Please design the finger of a two-jaw robot gripper. The same part, turned over, makes the other jaw, so 300 grippers need 600 a year.

Datum: the inner pivot pin; x forward, y outward. A second pin lies at (0, 13). Both are 3.96 mm thick with a grip length of 14 mm. On each hangs a link, 8 mm thick with a 4.5 mm end radius, that comes from behind and swings between −30° (jaws shut) and 18° (open) to the hand.

A rubber pad, 17 × 14 × 5 mm, is glued to the inner side from x 15 to 32. With the jaws shut, the pads meet at y −12, and no metal may reach that plane.

In a motor stall the pad takes 166 N outward at its middle, and the pins up to 383 N. Students will grip odd shapes and knock the tips.

The finger is a bracket from two pins to a pad. At this volume I mill it from 6061, 14 mm thick to suit the pins and the pad's width.

The rear is slotted 8.2 mm wide, back from x 7, so the links enter between two cheeks of 2.9 mm. The slot's end clears the 4.5 mm link ends by 2.5 mm, and it is open on the inner and outer sides for their swing. Each pin bears on both cheeks: 383 / (4 × 5.8) = 16.5 MPa. The pivot holes are reamed in line before slotting.

The pad's seat lies at y −6.95. With 5 mm of rubber, the pad ends 0.05 mm short of the meeting plane.

The outer side slopes from the second pin down to 5 mm at the tip. That puts depth where the bending is greatest and keeps the tip slim enough to reach between parts.

The model, in build123d:

```python
"""Finger."""

import math
from build123d import *

WING_T = 14
SLOT_T = 8.2
PIVOT_X, PIVOT_Y, PIVOT_GAP = 76.5, 32, 13
FINGER_LINK = 40
SHUT = -30  # angle of the links when the pads meet
FINGER_L, FINGER_TIP, FINGER_R, FINGER_SLOT = 32, 5, 5, 7
PAD = (17, 14, 5)
PIN_D = 4


def polar(r, angle, at=(0, 0)):
    return at[0] + r * math.cos(math.radians(angle)), at[1] + r * math.sin(math.radians(angle))


KNUCKLE = polar(FINGER_LINK, SHUT, (PIVOT_X, PIVOT_Y))
FINGER_FACE = PAD[2] + 0.05 - KNUCKLE[1]


def rounded(*corners, on=Plane.XY):
    """An outline through corners (x, y, radius), counter-clockwise."""
    with BuildSketch(on) as outline:
        Polygon(*[c[:2] for c in corners], align=None)
        for x, y, r in corners:
            if r:
                fillet(outline.vertices().sort_by_distance((x, y, 0))[0], r)
    return outline.sketch


def through(d, *spots):
    """Holes right through the piece being built, along z."""
    with Locations(*spots):
        Hole(d / 2)


with BuildPart() as finger:
    extrude(rounded((-FINGER_R, -FINGER_R, FINGER_R - 0.5), (FINGER_SLOT, -FINGER_R, 6), (FINGER_L - PAD[0] - 1, FINGER_FACE, 0),
                    (FINGER_L, FINGER_FACE, 0), (FINGER_L, FINGER_FACE + FINGER_TIP, 2),
                    (FINGER_R, PIVOT_GAP + FINGER_R, 6), (-FINGER_R, PIVOT_GAP + FINGER_R, FINGER_R - 0.5)), WING_T / 2, both=True)
    with Locations((FINGER_SLOT, 0, 0)):
        Box(20, 60, SLOT_T, align=(Align.MAX, Align.CENTER, Align.CENTER), mode=Mode.SUBTRACT)
    through(PIN_D, (0, 0), (0, PIVOT_GAP))

result = finger.part
```
